We need a mount for the laser scanner of an indoor robot, 500 a year. Take the scanner's axis on top of the 5 mm base plate as datum, with y to the rear.

The scanner weighs 190 g, has a 60 x 60 foot and takes four M3 screws from below at (±22, ±22), in threads 7 deep. The base plate has M4 threads at (±39, -12) and (±39, 22), and 7 mm clearance holes at the scanner's screw positions. A castor's plate covers the rear two of those holes from below, so no driver reaches their screws once the mount is in place.

M5 screw ends stand 1 mm above the base plate at (±24, -10) and (±24, 38). M3 screw ends finish about level with it at (±9, -27). The base plate's front edge is at y = -34. The air is dry, and the load is only the scanner's weight and driving shocks.

The scanner has to be screwed on from below before it goes on the robot, so the mount is a flat plate that joins the two on the bench. It then drops on as a unit and is fixed from above with four M4 screws outside the scanner's foot.

Laser-cut DC01 sheet, 2 mm thick, is enough for 190 g. An M3 x 8 screw passes through it and still takes 6 of the 7 mm of thread, while its head hides in the base plate's clearance hole. The outline is 94 x 62 with 8 mm corners, which leaves 8 mm from the M4 holes' centres to the edge.

The plate must lie flat, or the scan plane tilts. Two 6.5 mm holes therefore clear the proud M5 ends, and a notch 26 wide and 6 deep clears the M3 ends in front. The rear edge stops at y = 32, short of the other two M5 ends. Zinc plating protects it.

The part in FreeCAD (millimetres):

```python
"""Lidar plate. The origin lies on top of the base plate, 232 behind the scanner's axis."""

import math
import FreeCAD as App
import Part
from FreeCAD import Vector


def grid(dx, dy, x=0, y=0):
    return [(x + i * dx / 2, y + j * dy / 2) for j in (-1, 1) for i in (-1, 1)]


PLATE_Z = 70
PLATE_T = 5
FLOOR_Z = PLATE_Z + PLATE_T
CASTORS = [*grid(388, 240), (0, -218), (0, 195)]
CASTOR_HOLES = 48
LIDAR_Y = -232
LIDAR_SCREWS = 44
LIDAR_Z, LIDAR_PLATE_SCREWS = FLOOR_Z + 2, grid(78, 34, 0, -227)
RIM_R = 259
RIM_CASE = (26, 12, 30)


def rounded_box(x, y, length, width, height, radius):
    """A box centred on x, y that stands on z = 0, its upright edges rounded."""
    box = Part.makeBox(length, width, height, Vector(x - length / 2, y - width / 2, 0))
    return box.makeFillet(radius, [e for e in box.Edges if e.BoundBox.ZLength > height / 2])


def cut_holes(shape, d, points):
    """Round holes through the plate."""
    return shape.cut([Part.makeCylinder(d / 2, LIDAR_Z - FLOOR_Z, Vector(x, y, 0)) for x, y in points])


def castor_place(x, y):
    """Its plate lies square to the rim."""
    return App.Placement(Vector(x, y, PLATE_Z), App.Rotation(Vector(0, 0, 1), math.degrees(math.atan2(y, x))))


def plan(places, points):
    """Where these points of each place lie, seen from above."""
    return [tuple(place.multVec(Vector(*p, 0)))[:2] for place in places for p in points]


def castor_holes(*castors):
    return plan([castor_place(*at) for at in castors], grid(CASTOR_HOLES, CASTOR_HOLES))


plate = rounded_box(0, LIDAR_Y + 1, 94, 62, LIDAR_Z - FLOOR_Z, 8)
plate = cut_holes(plate, 4.5, LIDAR_PLATE_SCREWS)
plate = cut_holes(plate, 3.4, grid(LIDAR_SCREWS, LIDAR_SCREWS, 0, LIDAR_Y))
plate = cut_holes(plate, 6.5, [(x, y) for x, y in castor_holes(CASTORS[4]) if y < LIDAR_Y])  # over the tips of the castor's screws
# and over those of the M3 screws in front
plate = plate.cut(rounded_box(0, -RIM_R - 3, RIM_CASE[0], 12, LIDAR_Z - FLOOR_Z, 2))

result = plate
Part.show(result)
```
